We need the plate that closes the rear of a motor's air shroud and carries its cooling fan. Use the shaft axis as datum.

The shroud's end is 222 mm square with corners cut 25 mm. It offers eight M5 threads, 16 mm deep, at (±88, ±100) and (±100, ±88); the screws are 16 mm long. The fan sits inside the shroud, weighs about 1 kg and draws air through a 140 mm mouth. It has four M4 threads, 8 mm deep, on a 162 mm circle, on the horizontal and vertical axes. A wire guard goes on the outside under the same M4 × 12 screws, and its eyes are 2 mm thick.

Hands touch this plate whenever the fan is changed. The air carries oil mist. Make 400 a year.

This is a flat piece with round holes, so it is laser cut from S235 sheet without any tool. Tumbling takes the sharp edges off before powder coating, because hands touch them.

The screws settle the thickness. An M4 × 12 passes 2 mm of guard and then the plate, and the fan's thread is only 8 mm deep. With a 2 mm plate the screw would just reach the bottom, which could leave the fan loose. At 3 mm, 7 mm goes into the thread and 1 mm stays free. It also leaves 13 mm of each M5 screw in the shroud.

The outline follows the shroud's end, with its corners rounded to 2 mm. The opening is 140 mm, the same as the fan's mouth, so no edge stands in the air. Clearance holes are 5.5 and 4.5 mm.

The part in build123d (millimetres):

```python
"""Fan plate."""

from math import cos, radians, sin
from build123d import *

CLEAR = {3: 3.4, 4: 4.5, 5: 5.5, 6: 6.6, 8: 9, 10: 11, 12: 13.5, 16: 17.5}
SHROUD = 222
SHROUD_CUT = 25
PORT_AT = (88, 100)
FAN_PLATE_T, FAN_OPENING, FAN_PCD = 3, 140, 162


def polar(radius, angle):
    return radius * cos(radians(angle)), radius * sin(radians(angle))


def circle_of(pcd, count, first=45):
    return [polar(pcd / 2, first + k * 360 / count) for k in range(count)]


def corners(width, height, centre=(0, 0)):
    return [(centre[0] + a * width / 2, centre[1] + b * height / 2) for a, b in ((1, 1), (-1, 1), (-1, -1), (1, -1))]


def eight(u, v):
    """A place and its mirror images on all four sides of the square motor."""
    return corners(2 * u, 2 * v) + corners(2 * v, 2 * u)


def octagon(size, cut):
    with BuildSketch() as sketch:
        Rectangle(size, size)
        chamfer(sketch.vertices(), cut)
    return sketch.sketch


with BuildPart() as plate:
    with BuildSketch() as outline:
        add(octagon(SHROUD, SHROUD_CUT))
        fillet(outline.vertices(), 2)
        Circle(FAN_OPENING / 2, mode=Mode.SUBTRACT)
        with Locations(*eight(*PORT_AT)):
            Circle(CLEAR[5] / 2, mode=Mode.SUBTRACT)
        with Locations(*circle_of(FAN_PCD, 4, 0)):
            Circle(CLEAR[4] / 2, mode=Mode.SUBTRACT)
    extrude(amount=FAN_PLATE_T)

result = plate.part
```
